Inside a robot's wrist this hollow shaft takes a belt's drive to a mitre gear at up to 6,000 rpm and 3 N m, while a 10 mm shaft turns inside it at another speed. Distances run outward from the gear's apex: the gear has a 15 mm bore with a flat and sits from 10 to 21 mm; outside run bearings 15 × 24 × 5 from 21 and 17 × 26 × 5 from 41, and a 17 mm lip seal from 37.5; inside sit bearings 8 × 12 × 3.5 from 10 and 10 × 19 × 5 from 49.5, and a 10 × 14 × 3 seal from 44.5. The 5 mm pitch belt is 7.5 mm wide, centred at 52.5 mm, and drives 18 teeth; grease on the gear's side must not reach it.

The belt runs right over the 19 mm inner bearing. Eighteen teeth have a root diameter of 23.1 mm, so only 2 mm of metal lies between the belt's grooves and the bearing. A separate pulley with its own hub won't fit, and the teeth are cut into the shaft itself.

From the gear end, the outside steps up in the order of assembly: 15 mm for gear and first bearing, 17 mm for seal and second bearing, then a 32 mm flange that guides the belt. The bores widen toward both ends, with a groove for a snap ring outside the larger bearing.

At the gear's flat only 1 mm of wall is left over the small bearing. Torsion there is low, near 8 MPa in the full ring, so it holds.

All of it is turned in 42CrMo4, which can be hardened where the lip seal runs; that track is ground with the bearing seats. The grooves and the flat are milled.

The model, in CadQuery:

```python
"""Idler tube. One piece with its pulley."""

import math
import cadquery as cq

FLAT = 0.5
SLIP = 0.03
LIGHT_FIT = 0.01
HOUSING_FIT = 0.01
SEAT_6802, SEAT_6803 = (d + LIGHT_FIT for d in (15, 17))
BORE_6800, BORE_MR128 = (d - HOUSING_FIT for d in (19, 12))
SNAP, SNAP_PLAY = {19: (19.6, 1.2)}, 0.1
MITRE_BACK = 21
BELT_PITCH = 5
BELT_CORD = 0.57
GROOVE = 3.2
GROOVE_DEPTH = 2.2
WRIST_TEETH = 18
PULLEY_Z = {"A6": 47.5}


def turned(profile):
    """Revolves a profile of (diameter, z) corners; a third number chamfers that corner."""
    corners, points = [cq.Vector(p[0] / 2, p[1]) for p in profile], []
    for k, p in enumerate(profile):
        here, others = corners[k], (corners[k - 1], corners[(k + 1) % len(corners)])
        points += [here + (o - here).normalized() * p[2] for o in others] if len(p) > 2 else [here]
    return cq.Workplane("XZ").polyline(points).close().revolve(360, (0, 0, 0), (0, 1, 0))


def flat(d, z0, z1):
    """The driving flat on a shaft, or its mate in a bore."""
    half = math.sqrt(d * FLAT) + 0.2
    return (
        cq.Workplane("XY", origin=(d / 2, 0, z0))
        .rect(2 * FLAT, 2 * half)
        .extrude(z1 - z0)
    )


def snap_groove(d, z):
    """A snap ring's groove, going up from the face of the bearing that it keeps."""
    groove, thick = SNAP[d]
    return cq.Workplane("XY", origin=(0, 0, z)).circle(groove / 2).extrude(thick + SNAP_PLAY)


def pulley_d(teeth):
    return teeth * BELT_PITCH / math.pi - 2 * BELT_CORD


def pulley_grooves(teeth, z0, z1):
    root = pulley_d(teeth) / 2 - GROOVE_DEPTH
    return (
        cq.Workplane("XY", origin=(0, 0, z0))
        .polarArray(root + GROOVE / 2 + 2, 0, 360, teeth)
        .slot2D(4 + GROOVE, GROOVE)
        .extrude(z1 - z0)
    )


WRIST_PULLEY = pulley_d(WRIST_TEETH)
IDLER_BEARING_Z = 41
A5_BEARING_Z = 49.5
INNER_SEAL_Z = 44.5

seat, z, land = PULLEY_Z["A6"], IDLER_BEARING_Z, 17 - SLIP
tube = (
    turned([
        (BORE_MR128, 10, 0.3), (15 - SLIP, 10, 0.3), (15 - SLIP, MITRE_BACK),
        (SEAT_6802, MITRE_BACK + 0.5), (SEAT_6802, 27), (land, 30), (land, z - 0.5),
        (SEAT_6803, z), (SEAT_6803, z + 5), (19.6, z + 5), (19.6, seat),
        (32, seat), (32, seat + 1), (WRIST_PULLEY, seat + 1), (WRIST_PULLEY, seat + 10, 0.3),
        (BORE_6800, seat + 10, 0.3), (BORE_6800, A5_BEARING_Z),
        (14, A5_BEARING_Z, 1), (14, INNER_SEAL_Z), (11, INNER_SEAL_Z),
        (11, 13.5), (BORE_MR128, 13.5),
    ])
    .cut(snap_groove(19, A5_BEARING_Z + 5))
    .cut(pulley_grooves(WRIST_TEETH, seat + 1, seat + 10))
    .cut(flat(15, 10, MITRE_BACK))
)

result = tube
```
